The operator's side of a wafer scrubber needs its control panel: the strip between the lower apron cover and the hood.

Datum: the machine's near end y = 0, the lower cover's top z = 0, the front faces of three upright cheeks x = 0, with +x into the machine. The machine is 1151 mm long here.

- Cheeks: M4 threads at y 15, 575 and 1136, z 28 and 235. Their tops rise from z 263 in front to 290 at x 100, where the hood's sill begins at z 298.
- Stop button for a 22.3 mm hole: y 1048, z 163.
- Touch panel, 270 x 200 mm, 1.3 kg: centre y 828, z 138; M4 threads in its back at ±110 and ±75; its plug sits in the middle of the back.

Water may drip from the hood's doors above. Fingers press the touch panel with up to 50 N. One per machine, 40 a year.

The strip has to cover the front and also the ledge under the doors, so I make both from one 1.5 mm sheet of 304 with two folds, laser-cut and polished.

The front is 262 mm high and starts 3 mm above the lower cover. The ledge runs back 99 mm and rises 28 mm, just above the cheeks' sloping tops, so drips that land on it run off to the front. If the ledge simply ended at x 100, it would be flush with the front of the hood's sill and 3.6 mm below it, and water that runs down the sill could drop behind the strip. Sealant alone would have nothing behind it across that gap. So the sheet turns up at the back and covers the gap to z 313, 15 mm up the sill's face, with 1 mm between them for the tolerance of the folds. Once the strip is screwed on, a 6 mm bead of MS polymer sealant along the upstand's upper edge closes this joint over the full 1151 mm. The bead has to be cut before the strip can come off, and laid anew afterwards.

The front fold is also the stiffener. Between two cheeks, 561 mm apart, a flat strip would bow by 50 × 561³/(48 × 193,000 × 74) = 13 mm under 50 N. The ledge, 99 mm deep, holds the upper edge straight. The lower edge remains the softer one.

Six 4.5 mm holes take the cheeks' screws. The touch panel hangs on four screws from behind, with a 60 mm opening for its plug and the fingers that fit it. The stop button has its 22.3 mm hole.

The model, in CadQuery:

```python
"""Fascia, in the machine's coordinates: the brief's datum lies at x -50, y 2, z 947."""

import math
import cadquery as cq

SHEET = 1.5
TUBE = 25
LEG = 30
HOOD_END_YS = (2, 1128)
HOOD_LEG_YS = (2, 562, 1123)
HOOD_LENGTH = HOOD_END_YS[1] + TUBE - HOOD_END_YS[0]
APRON_X0, APRON_X1, APRON_Z0, APRON_Z1, FASCIA_Z = -50, 50, 1212, 1240, 950
CLEARANCE = {4: 4.5}
PANEL_HOLE = 22.3
UPSTAND_Z, SEAL_GAP = 1260, 1  # the upstand's upper edge, sealed to the hood's sill, and the joint behind it

APRON_SCREW_YS = [y + LEG / 2 for y in HOOD_LEG_YS]
STOP_BUTTON = (1050, 1110)  # y, z
TOUCH_PANEL = (830, 1085)
FASCIA_SCREWS = [(y, z) for y in APRON_SCREW_YS for z in (FASCIA_Z + 25, APRON_Z0 - 30)]
TOUCH_PANEL_SCREWS = [(TOUCH_PANEL[0] + y, TOUCH_PANEL[1] + z) for y in (-110, 110) for z in (-75, 75)]

# Sheet with its metal outside the line, bent to an inside radius of SHEET
turn = math.atan2(APRON_X1 - APRON_X0, APRON_Z1 - APRON_Z0)
bend_z = APRON_Z0 + SHEET * math.tan(turn / 2)
upstand_x = APRON_X1 - SEAL_GAP
back_z = APRON_Z1 - SEAL_GAP / math.tan(turn)
back_bend_z = back_z + SHEET * math.tan(turn / 2)
mid_y = HOOD_END_YS[0] + HOOD_LENGTH / 2

fascia = (
    cq.Workplane("XZ", origin=(0, HOOD_END_YS[0], 0))
    .polyline([
        (APRON_X0, FASCIA_Z),
        (APRON_X0, APRON_Z0),
        (upstand_x, back_z),
        (upstand_x, UPSTAND_Z),
        (upstand_x - SHEET, UPSTAND_Z),
        (upstand_x - SHEET, back_bend_z),
        (APRON_X0 - SHEET, bend_z),
        (APRON_X0 - SHEET, FASCIA_Z),
    ])
    .close()
    .extrude(-HOOD_LENGTH)
)
fascia = fascia.edges(cq.selectors.NearestToPointSelector((APRON_X0, mid_y, APRON_Z0))).fillet(SHEET)
fascia = fascia.edges(cq.selectors.NearestToPointSelector((APRON_X0 - SHEET, mid_y, bend_z))).fillet(2 * SHEET)
fascia = fascia.edges(cq.selectors.NearestToPointSelector((upstand_x - SHEET, mid_y, back_bend_z))).fillet(SHEET)
fascia = fascia.edges(cq.selectors.NearestToPointSelector((upstand_x, mid_y, back_z))).fillet(2 * SHEET)

fascia = (
    fascia.copyWorkplane(cq.Workplane("YZ", origin=(APRON_X0 - SHEET, 0, 0)))
    .pushPoints([STOP_BUTTON]).circle(PANEL_HOLE / 2).cutBlind(SHEET)
    .pushPoints([TOUCH_PANEL]).circle(60 / 2).cutBlind(SHEET)
    .pushPoints(FASCIA_SCREWS + TOUCH_PANEL_SCREWS).circle(CLEARANCE[4] / 2).cutBlind(SHEET)
)

result = fascia
```
